A torch hangs from an upright aluminium tube, 22 mm outside and 18 mm inside, which slides in a clamp through an insulating bush of 22.05 mm bore with a 30 mm flange on top. The bush is of phenolic laminate, its flange is 2 mm thick, and it sits in the aluminium clamp's 26 mm bore, whose mouth is chamfered to 27 mm. If someone slackens the clamp without holding the tube, about 2 kg can drop up to 230 mm where nothing stands below, and the part wanted here closes the tube's upper end and catches it on the bush. The tube goes into the bush from above, and 300 machines a year need one each.

The catch needs a rim wider than the bush's bore. At 29 mm it overlaps the bush by about 3.5 mm all round and stays within the 30 mm flange. The rim is 5 mm thick, with its upper edge chamfered for the hand.

When the tube is caught, it tries to pull off the cap, so the joint matters as much as the rim. A plug 12 mm long and 17.75 mm in diameter goes into the tube and leaves 0.125 mm all round for glue. The fall holds 2 × 9.81 × 0.23 = 4.5 J. If it stops within 1 mm, the mean force is about 4.5 kN. Nothing yields, so the force rises as in a spring and peaks at twice that, about 9 kN over some 640 mm² of glue, or 14 MPa. A structural adhesive should take that, but a drop test has to show it.

A 25 mm rim would overlap the bush too, but it is 1 mm narrower than the clamp's 26 mm bore, so the bush's flange alone would hold it: 9 kN over π × 26 × 2 = 163 mm² is 55 MPa in shear, too much to trust to a brittle laminate under a blow. At 29 mm the rim stands over the clamp's metal, by 1 mm all round outside the 27 mm chamfer. There the flange is squeezed between the two, with 9 kN over π/4 × (29² − 27²) = 88 mm², or about 100 MPa, and even if it cracks, the rim can't pass the metal.

The wider rim also bends more. The force acts about 5.1 mm outside the plug, whose girth is 56 mm, so each millimetre of the rim's root carries 9 kN × 5.1 / 56 = 820 N mm. In a rim 4 mm thick that is 6 × 820 / 4² = 310 MPa, more than the 240 MPa that 6061-T6 bar bears before it yields. At 5 mm it is about 200 MPa.

Glue also saves a cross hole and a screw. The cap is turned from 6061 bar in one chucking and matches the tube.

The part in CadQuery (millimetres):

```python
"""Rod cap."""

import cadquery as cq

LEAD_IN = 0.5
ROD_D = 22
ROD_WALL = 2
ROD_CORE_D = ROD_D - 2 * ROD_WALL - 0.25  # the plug's diameter; leaves 0.125 all round for glue


def turned(profile):
    """A round body from its (diameter, z) profile."""
    return (
        cq.Workplane("XZ")
        .polyline([(d / 2, z) for d, z in profile])
        .close()
        .revolve(360, (0, 0), (0, 1))
    )


ROD_CAP_PROFILE = [
    (ROD_CORE_D - 2 * LEAD_IN, -12),
    (ROD_CORE_D, -12 + LEAD_IN),
    (ROD_CORE_D, 0),
    (29, 0),
    (29, 4),
    (27, 5),
]  # the rim stands over the metal round the clamp's 27 mouth
profile = ROD_CAP_PROFILE

result = turned([(0, profile[0][1]), *profile, (0, profile[-1][1])])
```
